We need 6,000 couplings a year between a gear motor's shaft and a rover's wheel. Datum: the gearbox's face, outward along the shaft, mm.

The plastic shaft is 5.4 in diameter, 3.7 across two flats, and ends at 9. A leg plate covers the face up to 3, with a 10.4 hole round the shaft. The wheel's seat is at 14.6: three small bosses on a 7.8 radius, 120 degrees apart, in a recess of 22 diameter. Each boss takes a 2.2 x 8 tapping screw with a 4.2 head, driven from the motor's side. The wheel has 4.4 of thread for it, and the screw's end may lie at most 6.5 beyond the seat.

A stalled motor can put 0.12 N m on one wheel. Pupils push the wheel on by hand, and it must stay on without a screw in the shaft.

Six thousand a year carry a mould, and ABS gives enough for a press fit. The hub is a stem with a flange, 13.6 mm long, so it ends 1 mm off the gearbox. The stem is 8.6 mm at its end and turns freely in the plate's hole.

The flatted socket is 8 mm deep. Only its last 3 mm are straight; the rest opens toward the mouth. Two crush ribs on each flat make it 0.25 mm tight, and they absorb the moulding's spread. If those 3 mm alone take the stall, each flat carries 120 / 2.6 = 46 N on about 6 mm², or 8 MPa.

The flange is 21.8 mm across, to centre in the recess, and 2.2 mm thick. The screws' ends then lie 5.8 mm beyond the seat. Each screw takes 120 / (3 x 7.8) = 5 N.

A 5 mm core hollows the flange end and leaves a 1.6 mm floor. A flat, 0.7 mm deep, on the flange's rim keeps the gate's scar out of the recess.

CAD program (FreeCAD, mm):

```python
"""Hub. Its flange bears on the wheel's screw bosses at z = 0; the socket takes the TT motor's flatted shaft."""

import math
import FreeCAD as App
import Part
from FreeCAD import Vector

GEARBOX_T = 18.8
SHAFT_D, SHAFT_FLATS, SHAFT_OUT = 5.4, 3.7, 9
SCREW_BOSS_H = 1.5
WHEEL_SCREWS, WHEEL_SCREW_R, WHEEL_SCREW_ANGLE = 3, 7.8, 10
TAPPING_HOLE = 2.4
WHEEL_Y = 25.5  # from the motor's middle
HUB_FLANGE_D, HUB_FLANGE_T, HUB_D = 21.8, 2.2, 8.6
HUB_GAP, HUB_FLOOR, HUB_CORE_D = 1, 1.6, 5
HUB_GATE_FLAT = 0.7  # on the flange's rim, it keeps the gate's scar clear of the wheel's dish
HUB_PRESS, HUB_GRIP = 0.05, 3  # the socket's straight end
RIB_R, RIB_H, RIB_PITCH, RIB_LEAD = 0.4, 0.1, 2.2, 1.5  # two crush ribs on each flat: 0.25 tight in all
HUB_L = WHEEL_Y - SCREW_BOSS_H - GEARBOX_T / 2 - HUB_GAP
DRAFT = 1


def taper(length):
    return length * math.tan(math.radians(DRAFT))


def circles_at(shape, *points):
    """The circular edges around Z that pass through the (radius, z) points."""
    return [
        e for e in shape.Edges
        if isinstance(e.Curve, Part.Circle)
        and any(abs(e.Curve.Radius - r) < 1e-4 and abs(e.Curve.Center.z - z) < 1e-4 for r, z in points)
    ]


def flatted_circle(radius, half_flats, z):
    y = math.sqrt(radius**2 - half_flats**2)
    a, b = Vector(half_flats, -y, z), Vector(half_flats, y, z)
    c, d = Vector(-half_flats, y, z), Vector(-half_flats, -y, z)
    return Part.Wire([
        Part.LineSegment(a, b).toShape(),
        Part.Arc(b, Vector(0, radius, z), c).toShape(),
        Part.LineSegment(c, d).toShape(),
        Part.Arc(d, Vector(0, -radius, z), a).toShape(),
    ])


def wheel_screw_locations():
    angles = [math.radians(WHEEL_SCREW_ANGLE + i * 360 / WHEEL_SCREWS) for i in range(WHEEL_SCREWS)]
    return [Vector(WHEEL_SCREW_R * math.cos(a), WHEEL_SCREW_R * math.sin(a), 0) for a in angles]


socket = SHAFT_OUT - HUB_GAP
core = HUB_L - socket - HUB_FLOOR

root = (HUB_D / 2 + taper(HUB_L), -HUB_FLANGE_T)
section = [(0, -core), (0, -HUB_L), (HUB_D / 2, -HUB_L), root, (HUB_FLANGE_D / 2, -HUB_FLANGE_T), (HUB_FLANGE_D / 2, 0), (HUB_CORE_D / 2 + taper(core), 0), (HUB_CORE_D / 2, -core)]
profile = Part.makePolygon([Vector(x, 0, z) for x, z in section + section[:1]])
hub = Part.Face(profile).revolve(Vector(0, 0, 0), Vector(0, 0, 1), 360)
hub = hub.makeFillet(0.5, circles_at(hub, root, (HUB_D / 2, -HUB_L), (HUB_CORE_D / 2, -core)))
hub = hub.cut(Part.makeBox(HUB_FLANGE_D, 2 * HUB_FLANGE_D, 2 * HUB_L, Vector(HUB_GATE_FLAT - 1.5 * HUB_FLANGE_D, -HUB_FLANGE_D, -HUB_L)))

grip_z = socket - HUB_GRIP - HUB_L
grip_r, grip_flats = (SHAFT_D - HUB_PRESS) / 2, (SHAFT_FLATS - HUB_PRESS) / 2
grip = flatted_circle(grip_r, grip_flats, grip_z)
hub = hub.cut(Part.Face(grip).extrude(Vector(0, 0, HUB_GRIP)))
widening = (socket - HUB_GRIP) * math.tan(math.radians(0.6))
mouth = flatted_circle(grip_r + widening, grip_flats + widening, -HUB_L)
hub = hub.cut(Part.makeLoft([grip, mouth], True, True))
mouth_edges = [
    e for e in hub.Edges
    if all(abs(v.Z + HUB_L) < 1e-3 and math.hypot(v.X, v.Y) < SHAFT_D / 2 + 0.1 for v in e.Vertexes)
]
hub = hub.makeChamfer(0.3, mouth_edges)

ribs = []
rib_x = grip_flats + RIB_R - RIB_H
for x in (-rib_x, rib_x):
    for y in (-RIB_PITCH / 2, RIB_PITCH / 2):
        ribs.append(Part.makeCylinder(RIB_R, HUB_GRIP, Vector(x, y, grip_z)))
        ribs.append(Part.makeCone(RIB_R / 2, RIB_R, RIB_LEAD, Vector(x, y, grip_z - RIB_LEAD)))
hub = hub.multiFuse(ribs).removeSplitter()

for p in wheel_screw_locations():
    hub = hub.cut(Part.makeCylinder(TAPPING_HOLE / 2, 2 * HUB_L, p - Vector(0, 0, HUB_L)))

result = hub
Part.show(result)
```
